After a circuit breaker trips, its handle must return to OFF by itself, so each pole needs a small return spring round the handle's axis. It has to fit round a fixed 3.9 mm boss, in the 3.95 mm between the case's floor and the handle's drum; one end can lean on a fixed round post of 6.4 mm diameter centred 12.2 mm from the axis, and the other is pushed by a 1.6 mm peg on the handle, centred 5.4 mm from the axis, that ends 1.6 mm above the floor and at OFF stands 203° anticlockwise from the post. Turning the handle 85° anticlockwise to ON loads the spring; it should give about 2 N·mm at OFF and no more than 6 N·mm at ON, where an over-centre link has to hold it, and 300,000 are used a year.

A torsion spring suits this place: it turns about the handle's own axis and lies flat on the floor. It is wound from 0.35 mm spring steel wire, 4.8 mm in mean diameter, with 5.25 turns in the fitted position at OFF.

The rate is 206,000 x 0.35⁴/(64 x 4.8 x 5.25) = 1.9 N·mm per radian. Wound up by 60° when fitted, it gives about 2 N·mm at OFF. The further 85° bring it to about 4.9 N·mm at ON.

Winding also shrinks the coil. The inside radius falls from 2.2 to 2.1 mm, which still clears the 1.95 mm boss. At 0.45 mm pitch the coil is 5.25 x 0.45 + 0.35 = 2.7 mm high, so it stays clear of the drum.

The long leg is 12 mm and touches the post at 10.8 mm. The short leg is 5.3 mm and meets the peg at 4.2 mm. Each therefore runs more than 1 mm past its contact.

The model, in build123d:

```python
"""Handle spring."""

from build123d import *

PITCH = 17.8
WALL = 1.4
SIDE = PITCH / 2
ROOM = SIDE - WALL
HANDLE_WIRE = 0.35
TORSION_R = 2.4
TORSION_PITCH = 0.45
TORSION_TURNS = 5.25
TORSION_LEGS = (12, 5.3)
TORSION_Z = 0.2 - ROOM
TORSION_TOP = TORSION_Z + TORSION_TURNS * TORSION_PITCH


def wire_along(path, diameter):
    with BuildPart() as piece:
        with BuildSketch(Plane(path @ 0, z_dir=path % 0)):
            Circle(diameter / 2)
        sweep(path=path, is_frenet=True)
    return piece.part


wire = HANDLE_WIRE

with BuildLine() as path:
    coil = Helix(TORSION_PITCH, TORSION_TOP - TORSION_Z, TORSION_R)
    Line(coil @ 0 - Vector(0, TORSION_LEGS[0]), coil @ 0)
    Line(coil @ 1, coil @ 1 - Vector(TORSION_LEGS[1], 0))

result = wire_along(path.wire(), wire)
```
